When a robot arm's turret overruns its swing, this part must catch it against a fixed steel block, from either side, and absorb 350 J with no more than 20 kN between itself and the block; it may be scrapped afterwards. It mounts on a vertical machined face of the turret that has two 16 mm dowels 62 mm apart and, between them on the same level line, two M8 threads 26 mm apart. Measured down from that line, the block passes between 63 and 90 mm, standing out 22 mm from the plane of that face, and a fixed sheet cover begins just below 90. Two polyurethane buffers, 20 mm across with M6 x 10 studs, meet the block first, one on each side, centred 75.5 mm down. We need 300 a year, for indoor use.

The energy has to go somewhere, and bending soft steel takes it at a nearly steady force. So the bar is S235, milled from 20 mm plate and left soft. A head of 88 x 32 mm sits on the dowels, and a finger 22 mm wide hangs to 88 mm below their line, clear of the cover.

The finger yields at its root fillet, 51 mm above the buffers: 20 x 22² / 4 x 225 = 545 N m, or 11 kN. Hardening should raise that to about 17 kN over a bend of some 26 degrees, an estimate to be tested. That is for the softest plate: S235 may have a tensile strength of 360 to 510 MPa, which in the same sum gives 17 to 24 kN, and a strong plate would break the 20 kN limit. So the plate must be bought by its certificate, with 400 MPa at most, which gives 19 kN. The R 8.5 fillets keep the bend from starting as a tear.

At 19 kN each dowel carries about 25 kN, which is 124 MPa of shear. The dowels take the moment and the M8 screws only hold the bar on. The dowel holes are 16.1 mm, so a new bar goes over both pins. One M6 thread right through the finger serves both buffers.

The model, in build123d:

```python
"""Stop bar, lying on the turret's face at z = 0, with Y pointing down the finger from the dowels' line.

block_step (the head's top), stop_finger_foot, buffer_z and stop_bar_z (the dowels' line) are heights above the robot's foot.
"""

import math
from typing import NamedTuple
from build123d import *

stock = 3  # on cast faces that are machined
lead = 0.5  # lead-in of seats and spigots
stop_fillet = 8.5
stop_pin_play = 0.1  # in the bar's dowel holes, so that it goes over both dowels
block_step = 320
stop_bar_head = (88, 32)
stop_bar_thick = 20
stop_finger, stop_finger_foot = 22, 216
stop_bar_pin = 16
stop_bar_pins = 62
stop_bar_screws = 26
buffer_z = 228.5
screw_sizes = {3: (0.5, 3.4, 6, 5.5, 2.5), 4: (0.7, 4.5, 7.5, 7, 3), 5: (0.8, 5.5, 9.5, 8.5, 4), 6: (1, 6.6, 11, 10, 5),
               8: (1.25, 9, 14, 13, 6), 10: (1.5, 11, 17.5, 16, 8), 12: (1.75, 13.5, 20, 18, 10)}


def top(z, x=0, y=0):
    return Plane((x, y, z), x_dir=(1, 0, 0), z_dir=(0, 0, 1))


def front(x, y=0, z=0):
    return Plane((x, y, z), x_dir=(0, 1, 0), z_dir=(1, 0, 0))


def back(x, y=0, z=0):
    return Plane((x, y, z), x_dir=(0, 1, 0), z_dir=(-1, 0, 0))


def pair(apart):
    return [(-apart / 2, 0), (apart / 2, 0)]


middle = [(0, 0)]


class Holes(NamedTuple):
    """Drilled holes; the plane's normal points out of the metal."""
    name: str
    plane: Plane
    spots: list
    d: float
    depth: float
    through: bool = True
    thread: float = 0
    pitch: float = 0
    thread_depth: float = 0
    sink: float = 0
    sunk: float = 0
    reamed: bool = False
    flat: bool = False
    point: int = 140


class Seat(NamedTuple):
    """A round recess with a flat floor, opened from a hole of diameter cored; above: metal that stands over its plane."""
    name: str
    plane: Plane
    d: float
    depth: float
    cored: float = 0
    fit: bool = True
    above: float = 0


class Flat(NamedTuple):
    """A milled face, wide x high, or round if high is 0; hole: what is left alone in the middle."""
    name: str
    plane: Plane
    wide: float
    high: float = 0
    cutter: float = 63
    over: float = stock
    hole: float = 0


def tapped(name, plane, spots, size, depth, through=False, pitch=0):
    pitch = pitch or screw_sizes[size][0]
    return Holes(name, plane, spots, round(size - pitch + 0.01, 1), depth if through else depth + 3 * pitch, through, size, pitch, depth)


def clearance(name, plane, spots, size, depth, sunk=0):
    return Holes(name, plane, spots, screw_sizes[size][1], depth, sink=screw_sizes[size][2] * bool(sunk), sunk=sunk)


def reamed(name, plane, spots, d, depth, through=False):
    return Holes(name, plane, spots, d, depth, through, reamed=True)


def machine(*features):
    """Cuts holes, seats and flats out of the part that is being built."""
    for f in features:
        if isinstance(f, Flat):
            with BuildSketch(f.plane) as swept:
                RectangleRounded(f.wide, f.high, f.cutter / 2 - 0.01) if f.high else Circle(f.wide / 2)
                if f.hole:
                    Circle(f.hole / 2, mode=Mode.SUBTRACT)
            extrude(swept.sketch, f.over + 0.3, dir=f.plane.z_dir, mode=Mode.SUBTRACT)
            continue
        r = f.d / 2
        if isinstance(f, Seat):
            mouth = [(r + lead, f.above + 0.3), (r + lead, 0), (r, -lead)] if f.fit else [(r, f.above + 0.3)]
            side, spots = [*mouth, (r, -f.depth), (0, -f.depth)], middle
        else:
            wide, long = (f.thread / 2, f.thread_depth) if f.thread else (f.sink / 2, f.sunk)
            point = 0 if f.through or f.flat else r / math.tan(math.radians(f.point / 2))
            if f.thread and f.through:
                side = [(wide, 0.3), (wide, -f.depth - 0.3), (0, -f.depth - 0.3)]
            else:
                end = -f.depth - 0.3 * f.through
                side = [*([(wide, 0.3), (wide, -long), (r, -long)] if wide else [(r, 0.3)]), (r, end), (0, end - point)]
            spots = f.spots
        cutter = Solid.revolve(Face(Wire.make_polygon([(a, 0, b) for a, b in [(0, side[0][1]), *side]])), 360, Axis.Z)
        add([cutter.moved(f.plane.location * Pos(x, y)) for x, y in spots], mode=Mode.SUBTRACT)


def polygon(plane, points):
    """A face through (x, y) or (x, y, corner radius)."""
    face = Face(Wire.make_polygon([p[:2] for p in points]))
    for x, y, r in (p for p in points if len(p) > 2):
        face = face.fillet_2d(r, [face.vertices().sort_by_distance((x, y, 0))[0]])
    return plane.from_local_coords(face if face.normal_at().Z > 0 else -face)


stop_bar_z = block_step - stop_bar_head[1] / 2
stop_bar_half = [(stop_finger / 2, stop_bar_z - stop_finger_foot, 2), (stop_finger / 2, stop_bar_head[1] / 2, stop_fillet), *((stop_bar_head[0] / 2, side * stop_bar_head[1] / 2, 6) for side in (1, -1))]
stop_bar_outline = stop_bar_half + [(-x, y, r) for x, y, r in stop_bar_half[::-1]]
stop_bar_holes = clearance("screws", top(stop_bar_thick), pair(stop_bar_screws), 8, stop_bar_thick)
stop_bar_pin_holes = reamed("dowels", top(stop_bar_thick), pair(stop_bar_pins), stop_bar_pin + stop_pin_play, stop_bar_thick, through=True)
buffer_planes = [side(way * stop_finger / 2, stop_bar_z - buffer_z, stop_bar_thick / 2) for side, way in ((front, 1), (back, -1))]
buffer_tap = tapped("buffer studs", buffer_planes[0], middle, 6, stop_finger, through=True)

with BuildPart() as bar:
    extrude(polygon(Plane.XY, stop_bar_outline), stop_bar_thick)
    machine(stop_bar_holes, stop_bar_pin_holes, buffer_tap)

result = bar.part
```
